Design the rim of a robotic mower's 220 mm driven front wheel; we use 40,000 a year. Take z outward from the rim's inner face. A steel hub, a hexagon 24 mm across flats, reaches from z = 6 to 22 with an M8 stud through it, and it brings up to 9 N m. A wheel cover lands at z = 25 round the stud, and one nut clamps cover and rim onto the hub's end. A soft tyre will be moulded on from z = 3 to 54.5, with an inside radius of about 97.5 mm and an inner edge reaching out to 100.5 mm. The wheel carries about 50 N standing and 150 N over bumps, in wet grass, mud and sun.

Torque enters through the hexagon, so I give it a pocket 24.3 mm across flats over the hub's full 16 mm, with a small lead-in. At 9 N m the pressure on the flats is only a few MPa, which suits PP-GF30. That material is also cheap, unaffected by water, and a good base for a TPE tyre. Plain PP turns brittle in the sun, so it must be a UV-stabilised grade. A 3 mm floor at the end of the pocket is what the nut clamps.

The rim is injection moulded. A 2.6 mm web joins hub and barrel, and twelve ribs on each face, 2.2 mm at the root, carry the wheel load across it without a thick disc that would sink and warp. Their roots are rounded by 1.2 mm. The barrel tapers outward from the web, so the core and the cavity both release, and it is 2.4 mm thick at its outer edge. A flange at the inner edge, 3 mm wide and 100.5 mm in radius, gives the tyre mould a shut-off and keeps the tyre from slipping inward. Outward, where the barrel narrows, only the tyre's bond holds it, so the TPE must be a grade that bonds to PP.

CAD program (CadQuery, mm):

```python
"""Rim."""

import math
import cadquery as cq


def tan(degrees):
    return math.tan(math.radians(degrees))


def polar(r, degrees):
    return r * math.cos(math.radians(degrees)), r * math.sin(math.radians(degrees))


DRAFT = 1
ROOT_R = 1.2
TYRE_R = 100.5
RIM_R = 97.5
WHEEL_W = 55
HUB_AF = 24
HUB_Z = 6
HUB_L = 16
HUB_POCKET = HUB_AF + 0.3  # the nut clamps the rim on the hub
COVER_SEAT = HUB_Z + HUB_L + 3
RIM_WEB = 15


def hexagon(af, radius=1):
    corners = [polar(af / math.sqrt(3), 60 * k) for k in range(6)]
    return cq.Sketch().polygon([*corners, corners[0]]).vertices().fillet(radius)


def prism(af, z0, z1, draft=DRAFT):
    """A rounded hexagon drawn from z0 to z1, narrowing by draft."""
    inset = abs(z1 - z0) * tan(draft)
    end = hexagon(af - 2 * inset, 1 - inset).moved(cq.Location(cq.Vector(0, 0, z1 - z0)))
    return cq.Workplane("XY", origin=(0, 0, z0)).placeSketch(hexagon(af), end).loft(ruled=True)


def rib(r0, r1, thick, z0, z1, draft=0.6):
    """A rib along x from r0 to r1, thick at its root z0."""
    inset = abs(z1 - z0) * tan(draft)
    return (
        cq.Workplane("XY", origin=((r0 + r1) / 2, 0, z0))
        .rect(r1 - r0, thick)
        .workplane(offset=z1 - z0)
        .rect(r1 - r0 - 2 * inset, thick - 2 * inset)
        .loft(ruled=True)
    )


def make_rim():
    rim = (
        cq.Workplane("XZ")
        .polyline([
            (8, RIM_WEB), (RIM_R - 3.1, RIM_WEB), (RIM_R - 2.8, 0), (TYRE_R, 0), (TYRE_R, 3),
            (RIM_R + 0.4, 3), (RIM_R - 0.2, WHEEL_W), (RIM_R - 2.6, WHEEL_W),
            (RIM_R - 3.1, RIM_WEB + 2.6), (8, RIM_WEB + 2.6),
        ])
        .close()
        .revolve(360, (0, 0, 0), (0, 1, 0))
    )
    for z in (HUB_Z, COVER_SEAT):
        rim = rim.union(prism(HUB_AF + 6.4, RIM_WEB + 1, z))
    for z in (HUB_Z + 1, COVER_SEAT - 1):
        spoke = rib(14.5, RIM_R - 2.6, 2.2, RIM_WEB + 1, z)
        for a in range(30, 390, 30):
            rim = rim.union(spoke.rotate((0, 0, 0), (0, 0, 1), a))

    roots = cq.selectors.BoxSelector((-TYRE_R, -TYRE_R, HUB_Z + 2), (TYRE_R, TYRE_R, COVER_SEAT - 2))
    rim = rim.edges(roots).fillet(ROOT_R)

    return (
        rim.cut(cq.Workplane("XY").placeSketch(hexagon(HUB_POCKET)).extrude(HUB_Z + HUB_L))
        .cut(prism(HUB_POCKET + 1, HUB_Z, HUB_Z + 0.7, 40))
        .cut(cq.Workplane("XY").circle(8.6 / 2).extrude(40))
    )


result = make_rim()
```
